One of two side latches that hold a pool robot's powered unit on its base. All positions are from the pivot: x outward, y along the side, z up, in mm.

- Pivot: a 3 × 60 pin along y, with a knurl 3.25 × 4 at one end, carried by bracket ears centred at y = ±24 and 3 thick.
- Base catches: two, 26 wide, at y = ±55. Their undersides lie at z = -15.6 and end at x = 1.5.
- Lifting the robot pulls 75 N through each latch. The load must never open it.
- A coil spring, 5.4 outside and 4.2 inside, pushes outward at z = 6 from a seat at x = -6.6. It gives 8.7 N at 10.9 long and 12 N with the latch open.
- A wet finger opens it by 18° with under 10 N. Outside the latch lie a deck at z = -28 and a wall of the base at about x = 32, which ends at z = -0.5.
- It fills a side opening about 208 long at the foot, from the rim at z = -22 up to z = 15.
- Sun and chlorinated water. Quantity: 100,000 a year.

The latch is both a cover plate and a hook, so it is moulded in one piece from ASA, which stands the sun. The plate is 2.2 mm thick, and 1.6 mm in the shallow recess above the ledge.

Two hooks, 24 mm wide, reach in to x = -2.5 and so lie 4 mm under the catches, with 0.4 mm of play. Their upper faces fall by 0.09 mm toward the inside. The load therefore lands on the catch's outer edge, 1.5 mm outside the pivot, and turns the latch shut. At 37.5 N and 2.8 mm from the plate, the 2.9 mm thick hook root sees about 3 MPa.

The ears have 2.92 mm holes that grip the pin, and the knurl bites into one of them and holds even when the plastic relaxes, so the pin turns in the bracket and cannot walk out. They stand 0.3 mm outside the bracket's ears.

A peg, 3.4 mm thick at its foot, centres the spring, and two ribs stiffen the plate against its push. A ledge, 2 mm thick and 6 mm proud, is lifted by the finger from below. Its underside has only 1° of draft. A lower flank that slopes at 30° on a ledge 4 mm proud would give a wet finger no sure hold. A square push on the middle of that flank, at x = 8.5 and z = -17.8, would have a lever of 8.5 × cos 30° - 17.8 × sin 30° = -1.5 mm about the pivot, and so press the latch shut. Only friction could open it from there, and to reach 12 × 6.7 = 80 N mm with under 10 N takes a coefficient of over 0.5, which wet skin on smooth ASA does not promise.

The underside lies at z = -8, which leaves the finger 20 mm above the deck; at z = -19 it would have only 9 mm. Between the ledge and the base's wall it has about 19.5 mm, and still about 18 mm when the latch is open.

A square push on the middle of the underside, at x = 9.5, has a lever of 9.5 × cos 1° - 7.9 × sin 1° = 9.4 mm. This swings the hooks outward without help from friction. The latch starts to move at 8.7 × 6 / 9.4 = 5.6 N. By the time it is fully open, the spring's lever has grown from 6 to 6.7 mm, and it takes about 12 × 6.7 / 9.4 = 8.6 N. Pressing on the plate above the pivot opens the latch too, but below z = 8 it takes more than 10 N, and higher up the finger soon meets the top of the opening.

The model, in build123d:

```python
"""Latch."""

from functools import cache
from math import radians, sin, tan
from build123d import *

DRAFT = 1
CATCH_Y = 55
CATCH_W = 26
LATCH_FACE, LATCH_T = 6.5, 2.2
LATCH_PLAN = [(-101, -20.5, 1), (101, -20.5, 1), (77, 10, 14), (0, 13.5, 1200), (-77, 10, 14)]  # y, z from the pivot
LEDGE_SIDE = [(LATCH_FACE - 1, -8), (LATCH_FACE + 6, -7.88, 0.7), (LATCH_FACE + 6, -6.15, 0.7), (LATCH_FACE - 1, -6)]  # x, z; 1 degree of draft below, so that a finger's lift opens the latch
HOOK_TOP = -16
LATCH_PIN_D = 3
LATCH_PIN_L = 60
SPRING_Z = 6
BRACKET_EAR = 24
CUT = Mode.SUBTRACT
SIDES = (1, -1)
FAR = 300


def outline(corners):
    """A closed outline through corners (x, y) or (x, y, radius)."""
    points, ends, edges = [Vector(*c[:2]) for c in corners], [], []
    for i, p in enumerate(points):
        r = corners[i][2] if len(corners[i]) > 2 else 0
        a, b = (points[i - 1] - p).normalized(), (points[(i + 1) % len(points)] - p).normalized()
        half = radians(a.get_angle(b)) / 2
        ends.append((p + a * (r / tan(half)), p + (a + b).normalized() * (r / sin(half) - r), p + b * (r / tan(half))) if r else (p,))
    for here, there in zip(ends, ends[1:] + ends[:1]):
        edges += [Edge.make_three_point_arc(*here)] if len(here) > 1 else []
        edges.append(Edge.make_line(here[-1], there[0]))
    return Wire(edges)


def inset(corners, by):
    """The corners of an outline that lies further in."""
    points, moved = [Vector(*c[:2]) for c in corners], []
    hand = 1 if sum(p.cross(q).Z for p, q in zip(points, points[1:] + points[:1])) > 0 else -1
    for i, p in enumerate(points):
        a, b = (p - points[i - 1]).normalized(), (points[(i + 1) % len(points)] - p).normalized()
        q = p + Vector(-a.Y - b.Y, a.X + b.X) * (hand * by / (1 + a.dot(b)))
        r = corners[i][2] if len(corners[i]) > 2 else 0
        moved.append((q.X, q.Y, r and max(r - by * (1 if hand * a.cross(b).Z > 0 else -1), 0.3)))
    return moved


def rect(w, l, r=0, at=(0, 0)):
    return [(at[0] + sx * w / 2, at[1] + sy * l / 2, r) for sx, sy in ((-1, -1), (1, -1), (1, 1), (-1, 1))]


def span(x0, x1, y0, y1, r=0):
    return rect(abs(x1 - x0), abs(y1 - y0), r, ((x0 + x1) / 2, (y0 + y1) / 2))


def mirrored(half):
    """The corners of an outline that is symmetric about its second axis."""
    return half + [(-c[0], *c[1:]) for c in half[::-1] if c[0]]


def prism(corners, z0, z1, draft=0, plane=Plane.XY):
    """The outline at z0, carried to z1 and leaning in on the way by the draft."""
    start = plane.offset(z0) * outline(corners)
    if not draft:
        return Solid.extrude(Face(start), plane.z_dir * (z1 - z0))
    return Solid.make_loft([start, plane.offset(z1) * outline(inset(corners, abs(z1 - z0) * tan(radians(draft))))], ruled=True)


def post(d, z0, z1, at=(0, 0), draft=0, plane=Plane.XY):
    """A round boss or hole of diameter d at z0, narrowing toward z1 by the draft."""
    foot = Plane(plane.from_local_coords((*at, z0)), plane.x_dir, plane.z_dir * (1 if z1 > z0 else -1))
    high = abs(z1 - z0)
    return Solid.make_cone(d / 2, d / 2 - high * tan(radians(draft)), high, foot) if draft else Solid.make_cylinder(d / 2, high, foot)


def along(profile, y0=-FAR, y1=FAR):
    """The profile (x, z) carried along Y."""
    return prism(profile, -y1, -y0, plane=Plane.XZ)


def fore_aft(*solids):
    return [*solids, *(s.mirror(Plane.XZ) for s in solids)]


LATCH_BACK = LATCH_FACE - LATCH_T
LATCH_EAR = BRACKET_EAR + 1.8


@cache
def make_latch():
    """About its pivot; +x is outward."""
    hook = [(LATCH_BACK + 1, HOOK_TOP + 0.04), (-2.5, HOOK_TOP - 0.05), (-2.5, HOOK_TOP - 0.8), (-0.6, HOOK_TOP - 2.6), (LATCH_BACK + 1, HOOK_TOP - 2.9)]
    with BuildPart() as latch:
        add(prism(LATCH_PLAN, LATCH_BACK, LATCH_FACE, 8, Plane.YZ) + prism(span(-4, 4, LATCH_PLAN[0][1], -19), LATCH_BACK, LATCH_BACK + 1.4, plane=Plane.YZ))
        add(along(LEDGE_SIDE) & prism(rect(150, 60), LATCH_FACE - 1, LATCH_FACE + 7, 30, Plane.YZ))  # the ledge, with sloping ends
        add(prism(mirrored([(38, -1.5), (43, 3, 4), (43, 16)]), LATCH_FACE - 0.6, LATCH_FACE + 1, plane=Plane.YZ), mode=CUT)
        add(fore_aft(along(hook) & prism(rect(CATCH_W - 2, 60, at=(CATCH_Y, 0)), LATCH_BACK + 1, -3, DRAFT, Plane.YZ)))
        ear = along([(LATCH_BACK + 1, -3.7), (LATCH_BACK + 1, 3.7), (-3.4, 3.4, 3.2), (-3.4, -3.4, 3.2)])
        add(fore_aft(ear & prism(span(LATCH_EAR, LATCH_PIN_L / 2, -9, 9), LATCH_BACK + 1, -4, DRAFT, Plane.YZ)))
        add([prism(rect(2 * BRACKET_EAR - 5, 1.2, at=(0, SPRING_Z + s * 4.3)), LATCH_BACK + 1, LATCH_BACK - 2.2, DRAFT, Plane.YZ) for s in SIDES])  # they stiffen the plate against the spring's push, and end short of the bracket's ears
        add(post(3.6, LATCH_BACK + 1, LATCH_BACK - 2.5, (0, SPRING_Z), 5, Plane.YZ))
        add(post(LATCH_PIN_D - 0.08, -40, 40, plane=Plane.XZ), mode=CUT)
    return latch.part


result = make_latch()
```
